This is the fixed half of the joint on which a small bench robot arm turns. Heights are from its seat on the foot.

- Foot: recess 83.4 mm across and 5 deep. Four keys, 8 wide and 4.4 high, stand at 0, 90, 180 and 270° between radii 35.2 and 38.5. Four 4-40 screws rise 6 mm past the seat at 45°, radius 34.7.
- Motor under the seat: NEMA 17, pilot 22, four M3 threads on a 31 mm square.
- Three 18-tooth planets (module 1.2, 25°) orbit at radius 19.8, heights 5.1 to 12.3, and roll in 51 fixed teeth.
- Output ring: 70.2 across, from height 13.1 up, on 48 steel balls of 4.5 mm; ball circle 71, height 24.6.
- A turntable sweeps the plane at height 30. At the joint's zero its own 1 mm index mark stands at 212°.
- Torque up to 11 N m; 8 N on a ball; motor at 60 °C.
- The joint's zero must be readable from outside.
- 50 a year.

The motor's 60 °C rules out PLA, so the body is printed in PETG, motor face on the bed, with teeth and race upright.

It is a drum 83 mm across and 29 high, which ends 1 mm below the turntable. The planets run 0.1 mm above the 5 mm floor, so the motor screws are countersunk M3 × 8, flush with it; 3 mm of thread enters the motor.

The foot's screws need metal threads. Four nuts slide into the floor from the rim at heights 2.2 to 4.8, and the 5 mm recess shuts them in. Slots with 0.25 mm of play take the keys. At 11 N m each key carries 11 / 0.0369 / 4 = 75 N, about 5 MPa on its side.

The race is half a groove with arched flanks that hug the balls, and 3.5 mm of wall stands behind it. The upper ends of the teeth have a lead-in for the planets. A 1 mm index mark is cut over the rim. A shallow V groove also runs round the top face.

The part in FreeCAD (millimetres):

```python
"""Base body; z = 0 is the output ring's upper face, 30 above the seat on the foot."""

import math
import FreeCAD as App
import Part
from FreeCAD import Vector

SCREW_4_LENGTH, SCREW_4_HOLE = 9.5, 3.2  # 4-40 x 3/8 in socket cap
FLAT_M3_D, FLAT_M3_HEAD, FLAT_M3_HIGH, FLAT_M3_HOLE = 3, 6.72, 1.86, 3.4
NUT_4_FLATS, NUT_4_HIGH = 6.35, 2.4
NUT_PLAY = 0.3
FIT = 0.2  # between printed pieces that push together
EDGE = 0.5  # lead-in and bed chamfers
CLAMP = 3.4
LAYER = 0.2
NEMA_PITCH = 31
NEMA_HOLES = tuple((x * NEMA_PITCH / 2, y * NEMA_PITCH / 2) for x in (1, -1) for y in (1, -1))
NEMA_PILOT = 22
FIXED_RING = 51
PRESSURE_ANGLE, ADDENDUM, DEDENDUM, BACKLASH = 25, 0.9, 1.2, 0.16
LARGE_D, LARGE_MODULE, LARGE_RACE = 83, 1.2, 71
LARGE_LEDGE, LARGE_FLOOR, LARGE_BACK = -17.5, -25, -30
LIP = -1  # the body ends this far behind the output face
RUNNING_GAP = 0.4  # each side of the balls' pitch circle
BALL, RACE_Z, RACE_PLAY, RACE_DEPTH = 4.5, -5.4, 0.01, 2.5  # the races are run in on their balls
RACE_ARC, RACE_ROOT, RACE_MOUTH = 2.4, 25, 55  # each flank hugs the ball with this radius, between these angles (8 N on a ball: 57 MPa)
TOOTH_LEAD_IN = 0.6  # modules, at the tooth ends that slide into mesh
LARGE_FIXING, LARGE_NUT_SEAT = 34.7, 2.2  # radius of the body's screws, and the wall under their nuts
KEY_INNER, KEY_OUTER, KEY_WIDE, KEY_HIGH = 35.2, 38.5, 8, 4.4  # four on the foot take the body's torque
KEY_PLAY = 0.25
MARK_W, MARK_DEEP, MARK_L = 1, 0.6, 4  # takes a 1 mm blade across the joint's gap
BASE_MARK = 212  # on the body and on the turntable
RIM_GROOVE = 38.8  # radius of the V groove round the base body's rim
ORIGIN, AXIS_Z = Vector(0, 0, 0), Vector(0, 0, 1)


def polar(r, angle):
    return (r * math.cos(math.radians(angle)), r * math.sin(math.radians(angle)))


def outline(points):
    return Part.Face(Part.makePolygon(points + points[:1]))


def section(*corners):
    """Half a section through the z axis, from (radius, height) corners."""
    return outline([Vector(r, 0, z) for r, z in corners])


def turned(*corners):
    return section(*corners).revolve(ORIGIN, AXIS_Z, 360)


def prism(face, low, high):
    return face.translated(Vector(0, 0, low)).extrude(Vector(0, 0, high - low))


def rod(d, low, high):
    return Part.makeCylinder(d / 2, high - low, Vector(0, 0, low))


def taper(d_low, d_high, low, high):
    return Part.makeCone(d_low / 2, d_high / 2, high - low, Vector(0, 0, low))


def bar(x0, x1, wide, low, high):
    return Part.makeBox(x1 - x0, wide, high - low, Vector(x0, -wide / 2, low))


def drum(d, low, high):
    return turned((0, low), (d / 2 - EDGE, low), (d / 2, low + EDGE), (d / 2, high - EDGE), (d / 2 - EDGE, high), (0, high))


def bridged(hole, span, z):
    """Over a recess, two layers bridge across and then along, so that the hole's rim isn't printed in the air."""
    return [
        bar(-hole / 2, hole / 2, span, z, z + LAYER),
        bar(-hole / 2, hole / 2, hole, z, z + 2 * LAYER),
    ]


def keyways(back):
    key = bar(KEY_INNER - FIT, KEY_OUTER + FIT, KEY_WIDE + KEY_PLAY, back, back + KEY_HIGH + FIT)
    return [key.rotated(ORIGIN, AXIS_Z, angle) for angle in (0, 90, 180, 270)]


def tooth_lead_in(module, teeth, z):
    """Breaks the tips at the upper end of the ring gear's teeth, at height z."""
    size = TOOTH_LEAD_IN * module
    tip = module * (teeth / 2 - ADDENDUM)
    return turned((tip + size, z), (tip - size, z), (tip - size, z - 2 * size))


def gear(module, teeth):
    """The room in an involute ring gear, with a gap on +x."""
    involute = lambda a: math.tan(a) - a
    pitch, angle = module * teeth / 2, math.radians(PRESSURE_ANGLE)
    base = pitch * math.cos(angle)
    root, tip = pitch - module * ADDENDUM, pitch + module * DEDENDUM
    thick = (math.pi * module + BACKLASH) / 2
    flank = [(r, math.degrees(thick / 2 / pitch + involute(angle) - involute(math.acos(base / r)))) for r in (root, (2 * root + tip) / 3, tip)]
    step = 360 / teeth
    edges = []
    for i in range(teeth):
        left = [Vector(*polar(r, i * step + a), 0) for r, a in flank]
        right = [Vector(*polar(r, i * step - a), 0) for r, a in flank]
        middle = Vector(*polar(root, (i + 0.5) * step), 0)
        following = Vector(*polar(root, (i + 1) * step - flank[0][1]), 0)
        edges += [
            Part.Arc(*right).toShape(),
            Part.makeLine(right[-1], left[-1]),
            Part.Arc(left[2], left[1], left[0]).toShape(),
            Part.Arc(left[0], middle, following).toShape(),
        ]
    return Part.Face(Part.Wire(edges))


def half_pitch_on(shape, teeth):
    return shape.rotated(ORIGIN, AXIS_Z, 180 / teeth)


def flank(angle):
    """A point of the race's section, from the ball's centre, at that angle from the race's plane."""
    offset = polar(BALL / 2 + RACE_PLAY - RACE_ARC, 45)
    return tuple(centre + arm for centre, arm in zip(offset, polar(RACE_ARC, angle)))


RACE_RAMP = math.tan(math.radians(90 - RACE_MOUTH))  # the flanks run out straight at this slope, and the balls go in along it
RACE_APEX = flank(RACE_MOUTH)[1] + flank(RACE_MOUTH)[0] * RACE_RAMP


def race_groove(race):
    """Four-point grooves with arched flanks, half in the body and half in the ring."""
    quarter = ((RACE_DEPTH, 0), flank(RACE_ROOT), flank(45), flank(RACE_MOUTH), (0, RACE_APEX))
    edges = []
    for x, z in ((1, 1), (-1, 1), (-1, -1), (1, -1)):
        side, root, middle, mouth, apex = [Vector(race / 2 + x * u, 0, RACE_Z + z * v) for u, v in quarter]
        edges += [Part.makeLine(side, root), Part.Arc(root, middle, mouth).toShape(), Part.makeLine(mouth, apex)]
    groove = Part.Face(Part.Wire(Part.sortEdges(edges)[0]))
    return groove.revolve(ORIGIN, AXIS_Z, 360)


def body_inside(mark):
    """Outer race, fixed ring gear, motor seat and index mark."""
    bore = LARGE_RACE / 2 + RUNNING_GAP
    pilot = NEMA_PILOT + FIT
    cuts = [
        turned((0, LARGE_LEDGE), (bore, LARGE_LEDGE), (bore, LIP - EDGE), (bore + EDGE, LIP), (0, LIP)),
        race_groove(LARGE_RACE),
        half_pitch_on(prism(gear(LARGE_MODULE, FIXED_RING), LARGE_FLOOR, LARGE_LEDGE), FIXED_RING),
        half_pitch_on(tooth_lead_in(LARGE_MODULE, FIXED_RING, LARGE_LEDGE), FIXED_RING),
        rod(pilot, LARGE_BACK, LARGE_FLOOR),
        taper(pilot + 2 * EDGE, pilot, LARGE_BACK, LARGE_BACK + EDGE),
    ]
    for x, y in NEMA_HOLES:
        cuts.append(rod(FLAT_M3_HOLE, LARGE_BACK, LARGE_FLOOR).translated(Vector(x, y, 0)))
        cuts.append(taper(FLAT_M3_D, FLAT_M3_HEAD, LARGE_FLOOR - FLAT_M3_HIGH, LARGE_FLOOR).translated(Vector(x, y, 0)))
    r, deep = LARGE_D / 2, LIP - MARK_DEEP
    over_rim = section((bore - 1, 0), (bore - 1, deep), (r - 2 * MARK_DEEP, deep), (r - MARK_DEEP, deep - MARK_DEEP), (r - MARK_DEEP, LIP - MARK_L), (r + 1, LIP - MARK_L), (r + 1, 0))
    slot = over_rim.translated(Vector(0, -MARK_W / 2, 0)).extrude(Vector(0, MARK_W, 0))
    cuts.append(slot.rotated(ORIGIN, AXIS_Z, mark))
    return cuts


def large_fixings():
    """Four nuts slide into the floor from the rim; the foot's recess shuts them in."""
    seat, flats = LARGE_BACK + LARGE_NUT_SEAT, NUT_4_FLATS + NUT_PLAY
    top = seat + NUT_4_HIGH + FIT
    corner, rim = flats / math.sqrt(3), LARGE_D / 2 - LARGE_FIXING + 1
    nut_slot = outline([
        Vector(-corner, 0, 0),
        Vector(-corner / 2, -flats / 2, 0),
        Vector(rim, -flats / 2, 0),
        Vector(rim, flats / 2, 0),
        Vector(-corner / 2, flats / 2, 0),
    ])
    fixing = [
        rod(SCREW_4_HOLE, LARGE_BACK, LARGE_BACK + SCREW_4_LENGTH - CLAMP + 1),
        prism(nut_slot, seat, top),
    ] + bridged(SCREW_4_HOLE, flats, top)
    cuts = []
    for tool in fixing:
        for angle in (45, 135, 225, 315):
            cuts.append(tool.translated(Vector(LARGE_FIXING, 0, 0)).rotated(ORIGIN, AXIS_Z, angle))
    return cuts + keyways(LARGE_BACK)


body = drum(LARGE_D, LARGE_BACK, LIP)
body = body.cut(turned((RIM_GROOVE - MARK_DEEP, LIP), (RIM_GROOVE, LIP - EDGE), (RIM_GROOVE + MARK_DEEP, LIP)))
for tool in body_inside(BASE_MARK) + large_fixings():
    body = body.cut(tool)

result = body.removeSplitter()
Part.show(result)
```
